A linear sensor beside a hopping robot's leg measures how far the foot is extended. This link carries the sensor's sliding rod along with the foot. The foot can turn freely about the leg, but the sensor's rod must only slide.

- On the leg's axis: an aluminium bush with a 14 mm neck, between a 26 mm flange above and a 38 mm flange below. The neck will be turned 0.2 to 0.3 mm longer than your part's measured thickness.
- 31 mm from that axis: the sensor's rod, parallel to it, with an M3 thread in its end. The screw comes from below.
- The sensor's rod weighs 12 g. The foot's shocks reach 850 g.
- No lubrication, indoor dust. One piece a year.

The link has to swivel dry on aluminium, so it is acetal. It is flat, which makes it a laser-cut sheet part; only the screw's hole is drilled.

The shock load is 0.012 kg × 850 × 9.81 = 100 N at the sensor's rod. At worst the link bends over the edge of the smaller flange, 18 mm away, where it is 18 mm wide. At 5 mm thickness that makes 1800 N mm / 75 mm³ = 24 MPa.

Beside the bush hole the stress is higher. The hub's far rim bears on the other flange, 24 mm from that edge, and the bending fades toward it. At 3 mm from the leg's axis, on the rod's side, 14/24 of it is left, 1050 N mm, and the hole leaves two strips, together 8.3 mm wide. That makes 1050 N mm / 35 mm³ = 30 MPa. The screw's and the link's own mass raise it to about 35 MPa. Acetal yields at about 65 MPa, so it stands this.

The outline is a teardrop: 22 mm round the bush, 12 mm round the screw, with straight tangents between. Width therefore grows toward the hub, as the bending does.

The bush hole is 14.3 mm, 0.3 mm over the neck, so the foot turns without dragging the link round. The far hole is 3.4 mm and clears the M3 screw.

The model, in build123d:

```python
"""Wiper link. It swivels on its bush, so that the foot turns without bending the sensor's rod."""

from math import asin, cos, sin
from build123d import *

CLEAR = {3: 3.4, 4: 4.5, 5: 5.5}
LINK_T = 5
SWIVEL_D = 14
SWIVEL_PLAY = 0.3
POT_AT = 31
LINK_HUB_D = 22
LINK_END_D = 12
Z = Vector(0, 0, 1)


def teardrop(hub_d, end_d, span):
    slant = asin((hub_d - end_d) / 2 / span)
    hub = (hub_d / 2 * sin(slant), hub_d / 2 * cos(slant))
    end = (span + end_d / 2 * sin(slant), end_d / 2 * cos(slant))
    with BuildSketch() as outline:
        with BuildLine():
            ThreePointArc(hub, (-hub_d / 2, 0), (hub[0], -hub[1]))
            ThreePointArc(end, (span + end_d / 2, 0), (end[0], -end[1]))
            mirror(Line(hub, end), about=Plane.XZ)
        make_face()
    return outline.sketch


def link_outline():
    return teardrop(LINK_HUB_D, LINK_END_D, POT_AT)


with BuildPart() as link:
    extrude(link_outline(), amount=LINK_T, dir=Z)
    Hole((SWIVEL_D + SWIVEL_PLAY) / 2)
    with Locations((POT_AT, 0)):
        Hole(CLEAR[3] / 2)

result = link.part
```
